A tension spring beside a valve needs a fixed anchor below it. Origin: the valve's side pad, at the height of its bolts, level with the outlet face; x outward, y toward the inlet, z up, in mm.

- Bolts: two M8 at y 20 and 42
- Anchor: upright M5 eye bolt at x 29, y 1.4, 45 long from the eye's centre, which is normally at z −71
- The eye bolt must move 17.5 down and 5 up, and lock with a nut above and below; nuts 4.7 high, washer 1
- Pull: up to 144 N, upward
- Pipe flanges, 279.4 across, stand at y below 0 and above 70; the pipe's axis is at x −130, z 0
- Room outward: x 95
- Outdoors
- 600 a year

The bolts lie between two pipe flanges, but the anchor is almost in line with the outlet face. The leg, 40 mm wide, therefore drops between the flanges, and the foot runs out toward the outlet only at z −104, where the round flange has fallen away behind it. That height also gives the eye bolt its travel both ways.

One piece of 5 mm mild steel does this: laser cut, bent once and painted black. The inside bend radius is 7.5 mm. Because the foot is longer than the leg is wide, a slit 2.5 mm wide and 16 mm long frees the overhanging part from the bend.

The pull acts 26.5 mm from the middle of the leg's thickness. That bends the 40 x 5 mm section at about 23 MPa, so the anchor hardly gives.

The model, in FreeCAD:

```python
"""Bracket."""

import FreeCAD as App
import Part
from FreeCAD import Vector
from math import cos, radians, sin

PAD_END = 130
SHAFT_Y = 35
LEVER_X = 141
CRANK_AT = 18
CRANK_R = 46
CRANK_DROP = 43
SHEET, BEND_R, FOOT_CORNER = 5, 7.5, 1
RELIEF, RELIEF_LENGTH = 2.5, 16  # slit beside the bend
LEG_Y, LEG_WIDTH, LEG_TOP, FOOT_Z, FOOT_Y, FOOT_WIDTH = 11, 40, 9, -104, -17, 41
BOLT_Y = (20, 42)
M5 = {"d": 5, "pitch": 0.8, "hole": 5.5, "flats": 8, "nut": 4.7, "lock nut": 6.2, "washer": (10, 5.3, 1)}
M8 = {"d": 8, "pitch": 1.25, "hole": 9, "flats": 13, "head": 5.3, "washer": (16, 8.4, 1.6)}
CRANK_TIP = (-CRANK_R * cos(radians(CRANK_DROP)), -CRANK_R * sin(radians(CRANK_DROP)))
SPRING_X, SPRING_Y = LEVER_X + CRANK_AT, SHAFT_Y + CRANK_TIP[0]

bend = Vector(SHEET + BEND_R, LEG_Y, FOOT_Z + SHEET + BEND_R)
diagonal = Vector(-cos(radians(45)), 0, -sin(radians(45)))
p1 = Vector(0, LEG_Y, LEG_TOP)
p2 = Vector(SHEET, LEG_Y, LEG_TOP)
p3 = Vector(SHEET, LEG_Y, bend.z)
p4 = Vector(bend.x, LEG_Y, FOOT_Z + SHEET)
p5 = Vector(FOOT_WIDTH, LEG_Y, FOOT_Z + SHEET)
p6 = Vector(FOOT_WIDTH, LEG_Y, FOOT_Z)
p7 = Vector(bend.x, LEG_Y, FOOT_Z)
p8 = Vector(0, LEG_Y, bend.z)
profile = Part.Wire([
    Part.LineSegment(p1, p2).toShape(),
    Part.LineSegment(p2, p3).toShape(),
    Part.Arc(p3, bend + diagonal * BEND_R, p4).toShape(),
    Part.LineSegment(p4, p5).toShape(),
    Part.LineSegment(p5, p6).toShape(),
    Part.LineSegment(p6, p7).toShape(),
    Part.Arc(p7, bend + diagonal * (BEND_R + SHEET), p8).toShape(),
    Part.LineSegment(p8, p1).toShape(),
])
leg = Part.Face(profile).extrude(Vector(0, LEG_WIDTH, 0))

s1 = Vector(0, LEG_Y - RELIEF, FOOT_Z)
s2 = Vector(RELIEF_LENGTH - RELIEF / 2, LEG_Y - RELIEF, FOOT_Z)
s3 = Vector(RELIEF_LENGTH, LEG_Y - RELIEF / 2, FOOT_Z)
s4 = Vector(RELIEF_LENGTH - RELIEF / 2, LEG_Y, FOOT_Z)
s5 = Vector(0, LEG_Y, FOOT_Z)
slit = Part.Wire([
    Part.LineSegment(s1, s2).toShape(),
    Part.Arc(s2, s3, s4).toShape(),
    Part.LineSegment(s4, s5).toShape(),
    Part.LineSegment(s5, s1).toShape(),
])
relief = Part.Face(slit).extrude(Vector(0, 0, SHEET))

spring_hole = Part.makeCylinder(M5["hole"] / 2, SHEET, Vector(SPRING_X - PAD_END, SPRING_Y, FOOT_Z))

foot = Part.makeBox(FOOT_WIDTH, LEG_Y - FOOT_Y, SHEET, Vector(0, FOOT_Y, FOOT_Z))
corners = [
    e for e in foot.Edges
    if abs(e.CenterOfMass.y - FOOT_Y) < 1e-6 and e.BoundBox.ZLength > SHEET / 2
]
foot = foot.makeFillet(FOOT_CORNER, corners).cut(relief).cut(spring_hole)

bolt_holes = [
    Part.makeCylinder(M8["hole"] / 2, SHEET, Vector(0, y, 0), Vector(1, 0, 0))
    for y in BOLT_Y
]

result = leg.fuse(foot).cut(bolt_holes).removeSplitter()
Part.show(result)
```
